Two long tubular shafts carry power through a robot's forearm. Each tube needs an end piece at the motor and at the wrist, and one design should serve both places.
- Number: 4,000 a year.
- Tube: S355, 31.75 mm outside with 1.5 mm wall, starting 68 mm from the tip of the end piece. The joint must be permanent.
- Motor end: a coupling with an inside spline of 18 teeth, module 1, over the first 30 mm; shrunk on.
- Wrist end: a sleeve with the same spline from the tip to 34 mm, then a plain 22 mm bore from 34 to 54 mm. Here the piece floats, is pushed in from the motor end, and must keep the sleeve's grease in with an O-ring of 18 × 2 mm.
- Torque: 20 N·m at peak, at up to 6,900 rpm.

The floating spline decides the material, since it slides a little under load. Its teeth are full over 24 mm. If half of them carry, the pressure is 20,000 / (9 × 9 × 2 × 24) = 5 MPa, which hardened flanks with grease can stand. Hence 16MnCr5: turned, hobbed, and case-hardened on the spline alone, while the plug stays soft for the weld.

From the tip, a cone grows from 11 to 20 mm in 6 mm and finds the sleeve. Behind the teeth a 15.3 mm neck lets the hob run out. It is the thinnest section and sees 28 MPa in shear.

Next comes a land of 21.8 mm with the O-ring's groove centred at 50 mm, inside the sleeve's plain bore. Last, a plug of 28.55 mm runs to 88 mm. That puts 20 mm of it inside the tube, which keeps the two in line, and leaves 6 mm in front for a fillet weld.

CAD program (CadQuery, mm):

```python
"""Shaft end."""

import math
import cadquery as cq


def polar(r, angle):
    return (r * math.cos(math.radians(angle)), r * math.sin(math.radians(angle)))


BACKLASH = 0.12
SHAFT_TUBE = (31.75, 1.5)
SHAFT_END_LENGTH = 88
SPLINE = (1, 18)  # module, teeth
SPLINE_NOSE = (11, 6)
SPLINE_LENGTH = 30
SPLINE_RUN_OUT = 15
SPLINE_RING, SPLINE_RING_Z, SPLINE_LAND, SPLINE_LAND_Z = (18, 2), 50, (21.8, 62), SPLINE_LENGTH + SPLINE_RUN_OUT


def tip_d(module, teeth):
    return module * (teeth + 2)


def neck_d(module, teeth):
    """Behind a spline, where the hob runs out."""
    return module * (teeth - 2.5) - 0.2


def make_shaft_end():
    edge = 0.5
    tip, neck = tip_d(*SPLINE) / 2, neck_d(*SPLINE) / 2
    land, land_end = SPLINE_LAND[0] / 2, SPLINE_LAND[1]
    plug = SHAFT_TUBE[0] / 2 - SHAFT_TUBE[1] - 0.1

    # The groove of an O-ring, 0.8 of its cord deep. In the sleeve's 22 mm bore the ring is squeezed by 15%.
    depth = 0.8 * SPLINE_RING[1]
    low, high = SPLINE_RING_Z - 2.65 / 2, SPLINE_RING_Z + 2.65 / 2
    lip = 0.3 * depth

    profile = [
        (0, 0),
        (SPLINE_NOSE[0] / 2, 0),
        (tip, SPLINE_NOSE[1]),
        (tip, SPLINE_LENGTH - edge),
        (tip - edge, SPLINE_LENGTH),
        (neck, SPLINE_LENGTH),
        (neck, SPLINE_LAND_Z),
        (land - 1, SPLINE_LAND_Z),
        (land, SPLINE_LAND_Z + 1),
        (land, low - lip),
        (land - lip, low),
        (land - depth, low),
        (land - depth, high),
        (land - lip, high),
        (land, high + lip),
        (land, land_end),
        (plug - edge, land_end),
        (plug, land_end + edge),
        (plug, SHAFT_END_LENGTH - edge),
        (plug - edge, SHAFT_END_LENGTH),
        (0, SHAFT_END_LENGTH),
    ]
    end = cq.Workplane("XZ").polyline(profile).close().revolve(360, (0, 0, 0), (0, 1, 0))
    return cut_teeth(end, *SPLINE, 0, SPLINE_LENGTH)


def flank(module, teeth, backlash):
    """(radius, half the tooth's angle) from the start of the involute to the tip."""
    pressure, pitch = math.radians(20), module * teeth / 2
    base, roll = pitch * math.cos(pressure), lambda a: math.tan(a) - a
    low = max(base, pitch - 1.05 * module)
    radii = [low + (pitch + module - low) * (k / 4) ** 1.5 for k in range(5)]
    return [(r, math.degrees((math.pi * module / 2 - backlash) / (2 * pitch) + roll(pressure) - roll(math.acos(base / r)))) for r in radii]


def cut_teeth(body, module, teeth, z0, z1, backlash=BACKLASH):
    side, root, step = flank(module, teeth, backlash), module * (teeth - 2.5) / 2, 180 / teeth
    foot = step - side[0][1] - math.degrees(0.2 * module / root)
    waist = root + 0.2 * module
    right = [polar(r, angle) for r, angle in side]
    left = [polar(r, 2 * step - angle) for r, angle in reversed(side)]
    gap = (
        cq.Workplane("XY", origin=(0, 0, z0))
        .moveTo(*right[0])
        .spline(right[1:], includeCurrent=True)
        .lineTo(*polar(tip_d(module, teeth) / 2 + module, step))
        .lineTo(*left[0])
        .spline(left[1:], includeCurrent=True)
        .lineTo(*polar(waist, 2 * step - side[0][1]))
        .lineTo(*polar(root, step + foot))
        .lineTo(*polar(root, step - foot))
        .lineTo(*polar(waist, side[0][1]))
        .close()
        .extrude(z1 - z0)
    )
    for k in range(teeth):
        body = body.cut(gap.rotate((0, 0, 0), (0, 0, 1), 2 * step * k))
    return body


result = make_shaft_end()
```
